- Sheds the heat of a linear motor's coil to the air inside a dispensing machine.
- It rides on the coil, at up to 1,500 mm/s and 3 g along the coil's length.
- Seat: the coil head's flat top, 16 mm wide and 240 long. Two M3 threads, 9 mm deep, lie 7 mm from its inner edge, 65 mm either side of the middle.
- Beside it, from 18 mm off the inner edge outward, lies the fixed magnet track. Its top is 2 mm higher than the seat, and nothing may touch it.
- The space above is free.
- 60 a year.

The seat is only 16 mm wide, so the sink has to spread sideways over the fixed track. A foot covers the full seat, and 5 mm up the body steps out to 48 mm. That leaves 3 mm of air over the track.

Five upright fins, 4 mm thick, 18 high and 7 apart, run along the travel, so each move drives air through them. Fins and gaps offer about 55,000 mm², against 3,840 on the bare seat.

The section is the same all along, so it is sawn from a finned 6061 profile, 240 mm long, and needs only two holes. They stand in the first gap, which is wide enough for an M3 cap head, and pass 12 mm of solid foot.

It weighs 0.5 kg. At 3 g that is 15 N on two screws.

The model, in OpenSCAD:

```openscad
// Top heat sink.

$fn = 96;

SADDLE_L = 240;
COIL_HEAD_X = [607, 623];
COIL_SCREW_X = 614;
SINK_SCREW_YS = [-65, 65];
TOP_SINK_H = 30;
TOP_FINS = 5;
TOP_FIN_T = 4;
TOP_FIN_GAP = 7;
TOP_FIN_DEEP = 18;
TOP_SINK_FOOT = 5;
TOP_SINK_W = TOP_FINS * (TOP_FIN_T + TOP_FIN_GAP) - TOP_FIN_GAP;
CLEARANCE = 3.4;  // M3
foot = COIL_HEAD_X[1] - COIL_HEAD_X[0];
eps = 0.01;

module profile() {
    difference() {
        polygon([
            [0, 0], [foot, 0], [foot, TOP_SINK_FOOT],
            [TOP_SINK_W, TOP_SINK_FOOT], [TOP_SINK_W, TOP_SINK_H], [0, TOP_SINK_H]
        ]);
        for (i = [0 : TOP_FINS - 2])
            translate([TOP_FIN_T + i * (TOP_FIN_T + TOP_FIN_GAP), TOP_SINK_H - TOP_FIN_DEEP])
                square([TOP_FIN_GAP, TOP_FIN_DEEP + eps]);
    }
}

module screw_holes() {
    for (y = SINK_SCREW_YS)
        translate([COIL_SCREW_X - COIL_HEAD_X[0], y, -eps])
            cylinder(d = CLEARANCE, h = TOP_SINK_H - TOP_FIN_DEEP + 2 * eps);
}

difference() {
    rotate([90, 0, 0])
        linear_extrude(height = SADDLE_L, center = true)
            profile();
    screw_holes();
}
```
